- **Job:** carry a small gear shaft through one side of a robot's wrist joint, and at the same time serve as the journal on which that side of the wrist swings.
- **Datum:** the wrist centre; distances run outward along the joint's axis.
- **Forearm casting:** flat face at 39 mm, with a 42 mm bore 18 mm deep. Four M4 threads lie at a radius of 25.5 mm, at 60, 120, 240 and 300 degrees.
- **Inside:** two 6001 bearings (12 x 28 x 8), at 30 to 38 and 52 to 60 mm, for a 12 mm shaft.
- **Outside:** the inner ring of a 6812 bearing (bore 60) at 50 to 60 mm, and a seal lip for 60 mm at 41.5 to 49.5 mm.
- **Load:** about 1.6 kN radially at the large bearing, from any side.
- Runs in grease; 1,200 a year.

Two bearing systems share this piece, so what counts is that its inner and outer diameters run true to each other. I turn it from C45 and bore each small bearing's seat in the same chucking as the diameter round it: one with the 42 mm spigot, the other with the 60 mm journal.

The spigot is 9 mm long and centres the part, but with 0.04 mm of play it can't hold still a load that comes from any side. Friction under the four M4 screws does that: in class 12.9 they clamp with about 26 kN together, which at a coefficient of 0.1 holds 2.6 kN against the 1.6. They also keep the part from tilting off its face. Their through holes fit between spigot and journal, with 2.25 mm of steel left outside, past the journal's lead-in.

The journal is 21 mm long, and one plain diameter past its lead-in. The seal runs on its inner half and the bearing sits on the outer. Between the small bearings the bore narrows to 24 mm, which gives each outer ring a 2 mm shoulder. Steel also gives the seal lip a harder track than aluminium would.

The journal's inner edge must not fold that lip. The part goes in from outside, against the lip, which when free is 1 to 2 mm smaller than the journal, and a plain 0.5 mm chamfer would start at 59 mm, up to 1 mm too wide. So this edge has a 20 degree lead-in that starts at 57 mm across and is 4.1 mm long. It ends 43.1 mm from the wrist centre, short of the lip's track at about 47 mm, and leaves 0.75 mm of steel outside the screw holes at the face. The usual start for a 60 mm seal, 56 mm, would leave only 0.25 mm there.

The part in build123d (millimetres):

```python
"""Cross shaft housing."""

import math
from typing import NamedTuple
from build123d import *

LEAD = 0.5  # lead-in chamfer
PLAY = 0.04  # off the diameter of a pilot
BEARING_FIT = 0.006  # k5, on a shaft that carries ball bearings
SEAT = {28: 27.988, 32: 31.988, 52: 51.977, 78: 77.965}  # for fixed outer rings: M6 in steel; N6 and P6 in aluminium, which still grip 40 K warmer
CLEAR = {3: 3.4, 4: 4.5, 5: 5.5, 6: 6.6, 8: 9, 10: 11, 12: 13.5, 16: 17.5, 20: 22}
DOWN = (Align.CENTER, Align.CENTER, Align.MAX)


def at_z(z, way=1, x=0, y=0):
    return Plane((x, y, z), x_dir=(1, 0, 0), z_dir=(0, 0, way))


def polar(r, degrees):
    return r * math.cos(math.radians(degrees)), r * math.sin(math.radians(degrees))


def corners(x, y):
    return [(x, y), (-x, y), (-x, -y), (x, -y)]


class Flat(NamedTuple):
    plane: Plane
    size: object  # a diameter, or length and width
    hole: float = 0  # diameter in the middle that holds no metal
    high: float = 8  # room that is cleared above the face
    corner: float = 10


class Bore(NamedTuple):
    plane: Plane
    d: float
    depth: float
    cored: float = 0
    lead: float = LEAD


class Groove(NamedTuple):
    """In the wall of a bore; the plane is its upper side."""
    plane: Plane
    d: float
    width: float


class Holes(NamedTuple):
    plane: Plane
    spots: list
    d: float
    depth: float
    kind: str = "drill"  # drill, tap, ream or seat (flat-bottomed)
    through: bool = False
    pitch: float = 0


def clearance(plane, spots, size, depth):
    return Holes(plane, spots, CLEAR[size], depth, "drill", True)


def machine(features):
    for feature in features.values():
        if isinstance(feature, Flat):
            extrude(disc(feature.size, feature.plane) if not isinstance(feature.size, tuple) else
                    outline(corners(feature.size[0] / 2, feature.size[1] / 2), feature.corner, feature.plane), feature.high, dir=feature.plane.z_dir, mode=Mode.SUBTRACT)
        elif isinstance(feature, Bore):
            r, lead = feature.d / 2, feature.lead
            mouth = [(r, -lead), (r + lead, 0)] if lead else [(r, 0)]
            turned([(0, -feature.depth), (r, -feature.depth), *mouth, (0, 0)], feature.plane, Mode.SUBTRACT)
        elif isinstance(feature, Groove):
            extrude(disc(feature.d, feature.plane), feature.width, dir=-feature.plane.z_dir, mode=Mode.SUBTRACT)
        else:
            with Locations(feature.plane), Locations(*feature.spots):
                Cylinder(feature.d / 2, feature.depth, align=DOWN, mode=Mode.SUBTRACT)


def outline(points, radius=0, plane=Plane.XY):
    turn = sum(a[0] * b[1] - a[1] * b[0] for a, b in zip(points, [*points[1:], points[0]]))
    with BuildSketch(plane) as sketch:
        Polygon(*(points if turn > 0 else points[::-1]), align=None)
        if radius:
            fillet(sketch.vertices(), radius)
    return sketch.sketch


def disc(d, plane=Plane.XY):
    with BuildSketch(plane) as sketch:
        Circle(d / 2)
    return sketch.sketch


def turned(profile, plane=Plane.XY, mode=Mode.ADD, blend=0):
    """Revolves (radius, height) points about the plane's z axis; blend rounds the corners off the axis."""
    with BuildSketch(Plane(plane.origin, x_dir=plane.x_dir, z_dir=-plane.y_dir)) as section:
        add(outline([point[:2] for point in profile]))
        for r, z, *own in profile:
            if r and (radius := own[0] if own else blend):
                fillet(section.vertices().sort_by_distance((r, z, 0))[0], radius)
    revolve(section.sketch.faces(), Axis(plane.origin, plane.z_dir), mode=mode)


def steps(start, *lands):
    """Profile points along (diameter, end) lands, from the height start upward."""
    points = []
    for d, end in lands:
        points += [(d / 2, start), (d / 2, end)]
        start = end
    return points


def section(outside, inside=None):
    """The closed profile of a turned piece, with a lead-in on every square outer edge from 12 mm across."""
    points = [*outside, *reversed(inside or [(0, outside[0][1]), (0, outside[-1][1])])]
    profile = []
    for before, point, after in zip([points[-1], *points], points, [*points[1:], points[0]]):
        a, b = Vector(*point) - Vector(*before), Vector(*after) - Vector(*point)
        if point[0] > 5.9 and a.normalized().cross(b.normalized()).Z > 0.999 and abs(a.X * a.Y) < 1e-9 and min(a.length, b.length) > 2.4 * LEAD:
            profile += [tuple(Vector(*point) + way.normalized() * LEAD)[:2] for way in (-a, b)]
        else:
            profile.append(point)
    return profile


SLEEVE_FACE = -39
SLEEVE_SPIGOT, SLEEVE_SPOTS = 42, [polar(25.5, angle) for angle in (60, 120, 240, 300)]
CROSS_BEARINGS = (30, 52)
SLEEVE_END = 60
SLEEVE_LEAD = (57, 4.1)  # the journal's lead-in for the seal's lip, 20 degrees: diameter at its start, and length
SLEEVE_OUTSIDE = [*steps(CROSS_BEARINGS[0], (SLEEVE_SPIGOT - PLAY, -SLEEVE_FACE)), (SLEEVE_LEAD[0] / 2, -SLEEVE_FACE),
                  *steps(SLEEVE_LEAD[1] - SLEEVE_FACE, (60 + BEARING_FIT, SLEEVE_END))]
SLEEVE_PROFILE = section(SLEEVE_OUTSIDE, steps(CROSS_BEARINGS[0], (SEAT[28], 38), (24, CROSS_BEARINGS[1]), (SEAT[28], SLEEVE_END)))
SLEEVE_CUTS = {"screw holes": clearance(at_z(SLEEVE_END), SLEEVE_SPOTS, 4, SLEEVE_END + SLEEVE_FACE)}

with BuildPart() as housing:
    turned(SLEEVE_PROFILE)
    machine(SLEEVE_CUTS)

result = housing.part
```
